- Keeps stray magnetic fields from nearby motors and brakes away from a magnetic angle sensor.
- Datum: inner floor of a plastic cover, measured down towards the motor. The part stays in the cover when it is taken off.
- Four ribs in the cover leave a 49.8 mm circle on the sensor's axis.
- Below stands a 47.2 mm round carrier with its top 5.4 mm down. The board's upper face is 5.2 mm down and carries a 3.3 mm high socket.
- An aluminium face lies 10.9 mm down and mustn't be touched.
- Seven 0.8 mm cores enter from one side, about 2.4 to 4.6 mm down, to reach the socket.
- A spring finger on the board, 5.5 mm high when free, must earth the part.
- Dry inside, about 92 °C. 60,000 a year.

Only a ferromagnetic metal turns a steady field aside, so aluminium is out. Soft DC01 sheet, 0.5 mm thick, does it and draws well. The blank is about 66 mm for a 49 mm cup, a ratio of 1.35, so one stroke forms it. Zinc plating protects it and gives the earthing finger a clean contact.

The bore is 48.6 mm, 0.7 mm clear of the carrier all round, and the 49.6 mm outside fits between the ribs with 0.1 mm each side. The flat closed end gives a broad face for bonding to the cover.

At 10.4 mm high, the cup surrounds the board and stops 0.5 mm above the aluminium. Its inner floor is 4.7 mm above the board, which clears the socket and presses the finger by 0.8 mm. One notch, 9 mm wide and 8.4 mm high, lets the cores through from the rim.

The model, in CadQuery:

```python
"""Shield cup, open end down: the rim is on z = 0, and the closed end at z = 10.4 lies on the cover's inner floor."""

import cadquery as cq

CARRIER_D = 47.2
CUP_BORE = CARRIER_D + 1.4
CUP_T = 0.5
CUP_H = 10.4
CUP_R = 1.5
CUP_NOTCH = (9, 8.4)

r = CUP_BORE / 2
cup = (
    cq.Workplane("XY")
    .circle(r + CUP_T)
    .extrude(CUP_H)
    .faces(">Z")
    .edges()
    .fillet(CUP_R + CUP_T)
    .faces("<Z")
    .shell(-CUP_T)
)

# way for the lead
notch = (
    cq.Workplane("YZ")
    .rect(CUP_NOTCH[0], 2 * CUP_NOTCH[1])
    .extrude(CUP_BORE)
    .edges("|X")
    .fillet(1.5)
)

result = cup.cut(notch)
```
